We need 400 a year of the part that backs a felt wiper. The felt keeps grinding dust from under a hand-fed cross slide, where it runs on a flat, scraped iron way. Without backing, the soft blade would bend away from the slide between its screws.

Heights are measured from the way's surface. The felt is 3 mm thick, 48 mm wide, and reaches from 0 to 29 mm. It lies against the slide's end face, which has two M4 threads 34 mm apart, 21 mm up. The slide's side wall overhangs the outer end of the place at 30 mm.

The part must press the felt over its whole width, yet never touch the way, over a travel of 230 mm. It carries only the clamping force of two M4 screws and the drag of the felt. Surroundings: oil and abrasive dust.

A flat plate of 1.5 mm sheet steel spreads the pressure of two small screw heads over the felt's full 48 mm.

Its lower edge stands 1.5 mm above the way. The felt sticks out by that much and does the wiping, while the steel can't scratch the scraped iron. The screw holes are 4.5 mm for M4, so the plate can sit 0.25 mm low. If it tilts, with one hole low and the other high, a corner drops by 0.25 x 24 / 17 = 0.35 mm, and 1.15 mm of the gap remains there.

The top edge is level with the felt's, at 29 mm, which leaves 1 mm under the slide's overhang. The plate is therefore 27.5 mm high.

Outline and holes are cut by laser in DC01 sheet, with no bends. Tumbling takes off the burrs, which would otherwise cut into the felt, and blackening gives some protection under the film of oil.

The part in CadQuery (millimetres):

```python
"""Flat wiper plate."""

import cadquery as cq

WAY_W = 50
WIPER_H = 29
WIPER_HOLES = [(-17, 21), (17, 21)]
SHEET = 1.5

CLEAR = {4: 4.5, 5: 5.5, 6: 6.6, 8: 9, 10: 11, 12: 13.5}
thickness = SHEET
gap = 1.5

result = (
    cq.Workplane("XY")
    .center(0, (gap + WIPER_H) / 2)
    .rect(WAY_W - 2, WIPER_H - gap)
    .extrude(thickness)
    .cut(cq.Workplane("XY").pushPoints(WIPER_HOLES).circle(CLEAR[4] / 2).extrude(thickness))
)
```
